One of two hinged handles in compound-lever pliers, it turns on a 6 mm pin at the origin and pushes an 8.5 mm thick jaw tail through a 6 mm pin at (−12, 24); the tail's back stands 8 mm beyond that pin, and x runs toward the hand. The other handle's cheeks pass outside, 13.3 mm apart, and its ratchet finger sweeps 20.1 mm from the origin on the side away from the jaw, while a toothed sector 8.8 mm wide must be carried inside on two 5 mm rivets at (14.4, 2.0) and (7.7, −12.3). The hand gives 500 N at 200 mm, the jaw's tail 10.9 kN, the pivot 11.4 kN and the ratchet up to 100 N m; a soft grip must stay on the outer end, which lies within 235 mm of the origin, and 20,000 are made a year.

A channel gives a cheek on each side of the jaw tail and stays light. It is blanked and formed from 2 mm C45, 8.9 mm wide inside and 12.9 outside, which leaves 0.2 mm to each of the other handle's cheeks. The pin holes are drilled and reamed after forming, so that both cheeks line up, and the handle is then hardened.

- **Fork:** the back web stops at x = −6.3, because the jaw's tail would strike it further forward.
- **Ears:** they carry the sector and stay within 19.5 mm of the pivot, inside the finger's sweep.
- **Rivet holes:** countersunk to 7 mm, since a raised head would catch the outer cheeks.
- **Arm:** its depth falls from 22 mm at x = 52 to under 5 mm at the tip, following the bending moment. The stress is about 270 MPa between x = 110 and 150.
- **Grip:** three barbs 0.8 mm high are cut in the flat blank, with their steep sides toward the pivot.

The model, in CadQuery:

```python
"""Lower handle."""

from math import cos, radians, sin
import cadquery as cq

HANDLE_EYE = (-12, 24)  # tail pin, from the handle pivot
PIN_BORE = 6
PLAY = 0.1
JAW_T = 8.5
polar = lambda r, angle: (r * cos(radians(angle)), r * sin(radians(angle)))
SHEET, BEND_R, SIDE_PLAY = 2, 1.6, 0.2
INSIDE = JAW_T / 2 + SIDE_PLAY
OUTSIDE = INSIDE + SHEET
BACK = [(-38, 31.3, 0), (75, 41.2, 600), (140, 50.3, 300), (240, 74.3, 0)]
BELLY = [(52, 16.8, 4), (150, 41.8, 200), (225, 66.5, 0)]
BARB_XS, BARB_H, BARB_L = (95, 110, 125), 0.8, 6  # teeth on the belly snap into notches in the grip's bore
belly_at = lambda x: BELLY[0][1] + (x - BELLY[0][0]) * (BELLY[1][1] - BELLY[0][1]) / (BELLY[1][0] - BELLY[0][0])
BARBS = [(x + run, belly_at(x + run) - out, 0.5) for x in BARB_XS for run, out in ((0, 0), (BARB_H, BARB_H), (BARB_L, 0))]
FORK = [(222, 80, 0), (-6.3, 80, 0), (-6.3, 31, 0), (-22.3, 29.7, 6.5)]
EAR_R = 19.4  # the ears carry the sector between the other handle's cheeks, and pass inside its ratchet finger
LOWER_CHEEK = [(2.5, -20.1, 5.5), (EAR_R, -12.6, 19), (EAR_R, 11.7, 6), (40, 13.8, 60)]
UNDER = -26  # how far the forms of the channels reach below the pivot
RIVET_R = 14.5
RIVET_ANGLES = (-8, 58)
RIVET_D, RIVET_HEAD = 5, 7  # countersunk at both ends, to pass between the other handle's cheeks
RIVETS = [polar(RIVET_R, angle) for angle in RIVET_ANGLES]


def outline(corners):
    """A closed wire from corners (x, y, radius)."""
    face = cq.Face.makeFromWires(cq.Wire.makePolygon([cq.Vector(x, y, 0) for x, y, _ in corners], close=True))
    for x, y, radius in corners:
        if radius:
            corner = min(face.Vertices(), key=lambda v: (v.Center() - cq.Vector(x, y, 0)).Length)
            face = face.fillet2D(radius, [corner])
    return cq.Workplane("XY").newObject([face.outerWire()]).toPending()


def channel(depth):
    """The form that a handle's sheet encloses, so deep under its outside."""
    half = OUTSIDE - depth
    profile = outline([(BACK[0][0], UNDER, 0), (BACK[-1][0], UNDER, 0)] + BACK[::-1])
    if depth:
        profile = profile.offset2D(-depth)
    return (
        profile.extrude(2 * half)
        .faces("|Z")
        .edges()
        .filter(lambda e: e.Center().y > BACK[0][1] - SHEET)
        .fillet(BEND_R + SHEET - depth)
        .translate((0, 0, -half))
    )


# The handle's edge, from the pivot's ear along the belly
cheek = LOWER_CHEEK + BELLY[:1] + BARBS + BELLY[1:]
side = outline(cheek + FORK).extrude(4 * OUTSIDE).translate((0, 0, -2 * OUTSIDE))

top = cq.Workplane("XY", origin=(0, 0, OUTSIDE))
bottom = cq.Workplane(cq.Plane(origin=(0, 0, -OUTSIDE), xDir=(1, 0, 0), normal=(0, 0, -1)))

result = (
    channel(0)
    .intersect(side)
    .cut(channel(SHEET))
    .copyWorkplane(top)
    .pushPoints([(0, 0), HANDLE_EYE])
    .hole(PIN_BORE)
    .copyWorkplane(top)
    .pushPoints([(x, -y) for x, y in RIVETS])
    .cskHole(RIVET_D + PLAY, RIVET_HEAD, 90, depth=OUTSIDE)
    .copyWorkplane(bottom)  # its y points down
    .pushPoints(RIVETS)
    .cskHole(RIVET_D + PLAY, RIVET_HEAD, 90, depth=OUTSIDE)
)
```
